The lower half of a pocket quadcopter's round body carries all its other pieces; 200,000 are needed a year, in silver. From the body's axis and the joint with the upper half (z 0, camera toward -y), four folding arms stand 26 mm out at 45, 135, 225 and 315°, each with a 10.8 mm hub down to z -4.75 and an 8.2 mm journal to -5.95, and a round tube that tapers from 8.9 mm at the pivot to 6.3 mm at the rotor, 20 mm out; they turn 100° anticlockwise from open, where a knock brings 110 mN m on the stop. The upper half's deck is screwed down at x ±17, y ±6, z 4.7; the flight board lies at z -3.4 (screws at y ±12), the video board at -7.6 (screws at 11.6, 5.4 and -11.6, -5.4), an 8 mm square camera with a 6 mm lens at z 0, its back at y -17, a rear switch knob at z -0.1, and a belly cover of 40.6 mm bore meets z -6.2, hooked at 33, 147, 213 and 327°. The camera's ribbon and four leads from the flight board pass through the floor to the video board.

Four bearings, two boards and a camera must keep their places, so one ABS moulding holds them all, drawn straight from the joint plane and then sprayed silver. Walls are 1.1 mm.

- Each arm's ring is 1.3 mm thick with an 8.4 mm bore, which gives the journal 0.2 mm of play.
- The open arm meets the end of a curved band. A rib 1.6 mm high in the corner of ring and band shares the 110 mN m.
- Scoops in the side take the folded arms, and notches pass their leads.
- The tall screw posts are cored 5.2 mm from below, so that they do not sink. Their 1.1 mm pilots suit 1.4 mm tapping screws.
- Four keys rise 1.3 mm above the joint and centre the upper half.
- A 1 mm lip under the floor centres the belly cover and takes side knocks, so its hooks only hold it up.

The part in build123d (millimetres):

```python
"""Lower frame. Here z counts from the ground under the feet; the joint with the upper half, z 0 in the brief, lies at SEAM, 15.5 mm up."""

import math
from build123d import *

PIVOT_R = 26  # centre to fold pivot
ARM = 20  # fold pivot to rotor
FOLD = 100
BEARINGS = {"rear right": 45, "rear left": 135, "front left": 225, "front right": 315}
WALL = 1.1
DRAFT = 1
INNER_R = 0.3  # in the corners of floors and walls
PLAY = 0.05  # a side, between pieces that stand still
LEAD_IN = 0.15  # of a screw's pilot
SEAM, FRAME_H = 15.5, 6.2
BODY_R, WAIST_R, RIM_R = 23, 22.55, 21.5
RING_R, RING_BORE_R, RING_H, RING_BLEND = 5.5, 4.2, 4.9, 1.2
HUB_ROOM_R, HUB_ROOM_TOP_R = 5.65, 5.55
BAND_R = 7
BAND_FROM = 200
BAND_SWEEP = 135
BEZEL_R, BEZEL_FRONT, LENS_R = 4.25, 24.1, 3
SCOOP_LENGTH, BACKING_FROM = 15, 3.9
SEAT_Z = 21.3  # top of the upper half's deck
OPEN_RIB_TIP_R = 6
FOLDED_RIB_TIP_R = 5.75
GROOVE_FROM, GROOVE_DEEP_FROM, GROOVE_GAP = 185, 270, 0.05  # the way of the arm hub's ribs over the band
STOP_AT, STOP_SWEEP, STOP_H = 250, 18, 1.6  # a rib on the lower ring stops the open arm together with the band's end
FRAME_SCREWS = [(x, y) for y in (6, -6) for x in (17, -17)]
POST_R, POST_CORE, POST_PILOT, RIB_T = 1.6, 5.2, 4.8, 0.95
CRADLE_X, CRADLE_Y, CRADLE_L = 3, -19.7, 3  # ribs under the camera
LEAD_WAY_AT, LEAD_WAY_SIZE = (-5.2, -2.3), (3.6, 4.6, 3)  # from the pivot
KEY_ANGLES, KEY_H, KEY_DEPTH = (0, 111, 180, 291), 1.3, 1.1  # ribs that centre the upper frame
RIBBON_SLOT, LINK_SLOT = ((0, -16.6), (14, 2.4)), ((-17.1, 0), (3, 7))  # place and size
LOWER_SPRUE = (9.5, 11)
SPRUE_R = 1.1
KNOB_GAP = 0.3  # all round the knob at both ends of its throw
BELLY_R = 21.4
VENT_ANGLES = (33, 147, 213, 327)
VENT_RADII = (15.5, 17.8)
VENT_W = 1.1
CLIP_W = 1.6
BELLY_LIP_H, BELLY_PLAY = 1, 0.12  # a lip under the frame's floor stands inside the belly's rim
TUBE_ROOT_R, TUBE_TIP_R = 4.45, 3.15  # at the pivot's and the rotor's axis
LEAD_SLOT_Z = 13.6
CAMERA_W = 8
CAMERA_BACK = -17
BIG_PILOT_R, SMALL_PILOT_R = 0.55, 0.475
BOARD_T = 0.8
BOARD_Z = 12.1
BOARD_SCREWS = [(0, 12), (0, -12)]
BOARD_RESTS = [(18.5, 0), (-12, 0)]
SWITCH_THROW = 2
KNOB_W = 1.5
KNOB_Z = 2.5
VIDEO_SCREWS, VIDEO_RESTS = [(11.6, 5.4), (-11.6, -5.4)], [(-9, 6.5), (9, -9)]
PEG_R, VIDEO_GAP = 0.75, 1.4  # air and the fold of the ribbon lie between the video board and the floor
FRAME_TOP, FRAME_FOOT, RING_Z, LOWER_RING_Z = SEAM + FRAME_H, SEAM - FRAME_H, SEAM + RING_H, SEAM - RING_H
DECK_Z = SEAT_Z - WALL
FLOOR_Z = FRAME_FOOT + WALL
VIDEO_Z = FRAME_FOOT - VIDEO_GAP
BOARD_TOP = BOARD_Z + BOARD_T
UP = (Align.CENTER, Align.CENTER, Align.MIN)
DOWN = (Align.CENTER, Align.CENTER, Align.MAX)
ARM_PLACES = {name: Rot(0, 0, bearing) * Pos(PIVOT_R, 0, 0) for name, bearing in BEARINGS.items()}


def level(z):
    return Plane.XY.offset(z)


def lean(height, angle=DRAFT):
    return height * math.tan(math.radians(angle))


def polar(radius, angle):
    return radius * math.cos(math.radians(angle)), radius * math.sin(math.radians(angle))


def tube_radius(x):
    return TUBE_ROOT_R + (TUBE_TIP_R - TUBE_ROOT_R) * x / ARM


def edges_at(part, z, radius=None):
    """The edges that lie at one height; with a radius, only arcs of that size."""
    flat = [e for e in part.edges() if all(abs(e.position_at(t).Z - z) < 1e-4 for t in (0, 0.5, 1))]
    return [e for e in flat if radius is None or e.geom_type == GeomType.CIRCLE and abs(e.radius - radius) < 0.02]


def turned(points, x=0, start=0, sweep=360):
    """A section of (radius, z) points, revolved about an upright axis at x."""
    with BuildPart() as body:
        with BuildSketch(Plane((x, 0, 0), x_dir=polar(1, start), z_dir=polar(1, start - 90))):
            Polygon(*points, align=None)
        revolve(axis=Axis((x, 0, 0), (0, 0, 1)), revolution_arc=sweep)
    return body.part


def tube(grow=0.0, start=0, end=ARM):
    """The arm's tapered tube along x, at the seam."""
    with BuildPart() as body:
        with BuildSketch(level(SEAM)):
            Polygon((start, 0), (end, 0), (end, tube_radius(end) + grow), (start, tube_radius(start) + grow), align=None)
        revolve(axis=Axis((0, 0, SEAM), (1, 0, 0)))
    return body.part


def barrel(inset=0.0, height=FRAME_H):
    """The body's barrel from the seam upward."""
    with BuildPart() as body:
        with BuildSketch(Plane.XZ):
            with BuildLine():
                ThreePointArc((BODY_R - inset, SEAM), (WAIST_R - inset, SEAM + FRAME_H / 2), (RIM_R - inset, FRAME_TOP))
                Polyline((RIM_R - inset, FRAME_TOP), (0, FRAME_TOP), (0, SEAM), (BODY_R - inset, SEAM))
            make_face()
            with Locations((0, SEAM)):
                Rectangle(2 * BODY_R, height, align=(Align.MIN, Align.MIN), mode=Mode.INTERSECT)
        revolve(axis=Axis.Z)
    return body.part


def hub_room():
    """The room in which an arm's hub turns, from the seam up to its ring."""
    return turned([(0, SEAM), (HUB_ROOM_R, SEAM), (HUB_ROOM_TOP_R, RING_Z), (0, RING_Z)])


def rib_groove(height):
    """The way of two ribs on the arm's hub past a band, cut in its face at the joint: shallow at its root, which only the shorter rib passes."""
    with BuildPart() as body:
        for start, tip in ((GROOVE_FROM, FOLDED_RIB_TIP_R), (GROOVE_DEEP_FROM, OPEN_RIB_TIP_R)):
            add(turned([(RING_BORE_R, SEAM), (tip + GROOVE_GAP, SEAM), (tip + GROOVE_GAP - lean(height), SEAM + height), (RING_BORE_R, SEAM + height)],
                       start=start, sweep=BAND_FROM + BAND_SWEEP - start))
    return body.part


def scoop(grow=PLAY):
    """The room that a folded arm takes in the body's side."""
    return tube(grow, 1, SCOOP_LENGTH).rotate(Axis.Z, FOLD)


def lens_bore(grow=PLAY):
    with BuildPart() as body:
        with BuildSketch(Plane.XZ.offset(-CAMERA_BACK + 2)):
            with Locations((0, SEAM)):
                Circle(LENS_R + grow)
        extrude(amount=8)
    return body.part


def frame_shell(room_h, band_section, groove_h):
    """What both frames have, drawn upward from the seam: barrel, bezel, scoops, pivot rings and the bands that stop the open arms."""
    with BuildPart() as band:
        add(turned(band_section, start=BAND_FROM, sweep=BAND_SWEEP))
        with BuildSketch(level(SEAM)):
            Polygon((0, 0), (0, -TUBE_ROOT_R), (ARM, -TUBE_TIP_R), (ARM, 0), align=None)
        extrude(amount=FRAME_H, dir=(0, 0, 1), taper=-4, mode=Mode.SUBTRACT)
    with BuildPart() as backing:  # keeps the wall whole behind a scoop
        with BuildSketch(level(SEAM).rotated((0, 0, FOLD))):
            Polygon((BACKING_FROM, 0), (SCOOP_LENGTH, 0), *[(x, tube_radius(x) + WALL) for x in (SCOOP_LENGTH, BACKING_FROM)], align=None)
        extrude(amount=FRAME_H, taper=-DRAFT)
    with BuildPart() as room:
        add(barrel(WALL, room_h))
        fillet(edges_at(room, SEAM + room_h), INNER_R)
        add([place * backing.part for place in ARM_PLACES.values()], mode=Mode.SUBTRACT)
    with BuildPart() as bezel:
        with BuildSketch(Plane.XZ.offset(RIM_R - 1)):
            with Locations((0, SEAM)):
                Circle(BEZEL_R)
        extrude(amount=5)
        add(turned([(0, SEAM), (BEZEL_FRONT, SEAM), (BEZEL_FRONT - lean(FRAME_H, 4), FRAME_TOP), (0, FRAME_TOP)]), mode=Mode.INTERSECT)
        fillet(max(bezel.edges().filter_by(lambda e: e.center().Y < -BODY_R), key=lambda e: e.length), 0.45)
    with BuildPart() as outside:  # the rings blend into the barrel
        add(barrel())
        ring = turned([(0, SEAM), (RING_R + lean(RING_H), SEAM), (RING_R - lean(FRAME_H - RING_H), FRAME_TOP), (0, FRAME_TOP)])
        add([place * ring for place in ARM_PLACES.values()])
        fillet(outside.edges().filter_by(GeomType.BSPLINE), RING_BLEND)
        fillet(edges_at(outside, FRAME_TOP), 0.25)
    thrust_face = turned([(0, RING_Z), (RING_R - 0.2, RING_Z), (RING_R - 0.2, FRAME_TOP - 0.5), (0, FRAME_TOP - 0.5)])
    bore = turned([(0, RING_Z - 0.1), (RING_BORE_R, RING_Z - 0.1), (RING_BORE_R, FRAME_TOP - 0.15), (RING_BORE_R + 0.15, FRAME_TOP), (0, FRAME_TOP)])
    with BuildPart() as shell:
        add(outside.part)
        add(bezel.part)
        add([place * band.part for place in ARM_PLACES.values()])
        add(room.part, mode=Mode.SUBTRACT)
        add([place * thrust_face for place in ARM_PLACES.values()])
        for cutter in (hub_room(), rib_groove(groove_h), scoop(), bore):
            add([place * cutter for place in ARM_PLACES.values()], mode=Mode.SUBTRACT)
        add(lens_bore(), mode=Mode.SUBTRACT)
    return shell.part


def knob_slot():
    """The notch in both frames' rims for the switch knob."""
    with BuildPart() as body:
        with Locations((0, BODY_R - WALL / 2, BOARD_TOP + KNOB_Z)):
            Box(KNOB_W + SWITCH_THROW + 2 * KNOB_GAP, 3, KNOB_W + 2 * KNOB_GAP)
    return body.part


def lead_in(pilot_r):
    """The countersink of a pilot hole whose mouth is at the origin, facing up."""
    return turned([(0, 0), (pilot_r + LEAD_IN, 0), (pilot_r, -2 * LEAD_IN), (0, -2 * LEAD_IN)])


def lead_ways():
    """Notches in the lower frame's wall for the leads of the folded arms."""
    with BuildPart() as body:
        with Locations(*[place * Pos(*LEAD_WAY_AT, LEAD_SLOT_Z) for place in ARM_PLACES.values()]):
            Box(*LEAD_WAY_SIZE, align=UP)
    return body.part


def stop_sector(section, sweep):
    """A turned section between two drafted faces; the anticlockwise one is the face of the open arm's stop."""
    with BuildPart() as body:
        with BuildSketch(level(LOWER_RING_Z)):
            Polygon((0, 0), *[polar(2 * BAND_R, STOP_AT - share * sweep) for share in (1, 0.5, 0)], align=None)
        extrude(amount=RING_H, taper=DRAFT)
        add(turned(section), mode=Mode.INTERSECT)
    return body.part


band = [(RING_R - 0.5, SEAM), (BAND_R, SEAM), (BAND_R - 0.05, SEAM + 2.3), (6.5, RING_Z), (RING_R - 0.5, FRAME_TOP - 0.2)]
with BuildPart() as key:
    with BuildSketch(Plane.XZ):
        inner, outer = BODY_R - WALL - KEY_DEPTH, BODY_R - WALL - 0.12
        Polygon((inner - 0.6, FLOOR_Z), (RIM_R - WALL / 2, FLOOR_Z), (BODY_R - WALL / 2, SEAM), (outer, SEAM), (outer - 0.05, SEAM + KEY_H - 0.4),
                (outer - 0.35, SEAM + KEY_H), (inner, SEAM + KEY_H), align=None)
    extrude(amount=RIB_T, both=True)
    with BuildSketch(level(FLOOR_Z)):
        Rectangle(4 * BODY_R, RIB_T + 0.2)
    extrude(amount=FRAME_H + KEY_H, taper=0.6, mode=Mode.INTERSECT)
with BuildPart() as frame:
    add(frame_shell(SEAM - FLOOR_Z, band, 0.3).mirror(level(SEAM)))
    add([Rot(0, 0, angle) * key.part for angle in KEY_ANGLES])
    # Stop ribs of the open arms, in the corner of ring and band
    top = LOWER_RING_Z + STOP_H
    stop = stop_sector([(RING_BORE_R, LOWER_RING_Z), (HUB_ROOM_R, LOWER_RING_Z), (HUB_ROOM_R, top), (RING_BORE_R + lean(STOP_H), top)], STOP_SWEEP)
    add([place * stop for place in ARM_PLACES.values()])
    # Posts for the upper frame, cored from below
    with Locations(*FRAME_SCREWS):
        with Locations((0, 0, FLOOR_Z)):
            Cone(POST_R + lean(DECK_Z - FLOOR_Z), POST_R, DECK_Z - FLOOR_Z, align=UP)
        with Locations((0, 0, DECK_Z)):
            Cylinder(BIG_PILOT_R, POST_PILOT, align=DOWN, mode=Mode.SUBTRACT)
            add(lead_in(BIG_PILOT_R), mode=Mode.SUBTRACT)
        with Locations((0, 0, FRAME_FOOT)):
            Cone(0.85, 0.75, POST_CORE, align=UP, mode=Mode.SUBTRACT)
    # Posts and rests for the flight board
    with BuildSketch(level(FLOOR_Z)):
        with Locations(*BOARD_SCREWS):
            Circle(POST_R - 0.1)
        with Locations(*BOARD_RESTS):
            Circle(PEG_R)
    extrude(amount=BOARD_Z - FLOOR_Z, taper=DRAFT)
    with Locations(*[(x, y, BOARD_Z) for x, y in BOARD_SCREWS]):
        Hole(SMALL_PILOT_R)
        add(lead_in(SMALL_PILOT_R), mode=Mode.SUBTRACT)
    # Rests and bosses for the video board, and the stub of the sprue
    with Locations(*[(x, y, FRAME_FOOT) for x, y in VIDEO_RESTS]):
        Cone(PEG_R - 0.05, PEG_R, VIDEO_GAP, align=DOWN)
    with Locations((*LOWER_SPRUE, FRAME_FOOT)):
        Cone(SPRUE_R, SPRUE_R + lean(VIDEO_GAP), VIDEO_GAP, align=DOWN)
    with Locations(*[Pos(x, y, VIDEO_Z) * Rot(180, 0, 0) for x, y in VIDEO_SCREWS]):
        Cone(POST_R - 0.2, POST_R - 0.25, VIDEO_GAP, align=DOWN)
        Cylinder(SMALL_PILOT_R, FLOOR_Z - VIDEO_Z, align=DOWN, mode=Mode.SUBTRACT)
        add(lead_in(SMALL_PILOT_R), mode=Mode.SUBTRACT)
    # Lip that centres the belly and keeps a side knock off its clips, with a lead-in
    lip_r, lip_z = BELLY_R - WALL - BELLY_PLAY, FRAME_FOOT - BELLY_LIP_H
    add(turned([(lip_r - RIB_T, FRAME_FOOT), (lip_r, FRAME_FOOT), (lip_r - 0.1, lip_z + BELLY_LIP_H / 2), (lip_r - 0.35, lip_z),
                (lip_r - RIB_T + lean(BELLY_LIP_H), lip_z)]))
    # Cradle of the camera
    with BuildSketch(level(FLOOR_Z)):
        with Locations((CRADLE_X, CRADLE_Y), (-CRADLE_X, CRADLE_Y)):
            Rectangle(RIB_T, CRADLE_L)
    extrude(amount=SEAM - CAMERA_W / 2 - FLOOR_Z, taper=DRAFT)
    # Openings in the floor: ribbon, link leads, and belly clips, past which the flight board's lights shine
    with BuildSketch(level(FRAME_FOOT)):
        for place, size in (RIBBON_SLOT, LINK_SLOT):
            with Locations(place):
                RectangleRounded(*size, 0.6)
        with Locations(*[Rot(0, 0, angle) * Pos(VENT_RADII[1] - VENT_W / 2 + 2 * PLAY, 0) for angle in VENT_ANGLES]):
            Rectangle(3, CLIP_W + 0.2, align=(Align.MAX, Align.CENTER))
    extrude(amount=FLOOR_Z - FRAME_FOOT, mode=Mode.SUBTRACT)
    add(knob_slot(), mode=Mode.SUBTRACT)
    add(lead_ways(), mode=Mode.SUBTRACT)

result = frame.part
```
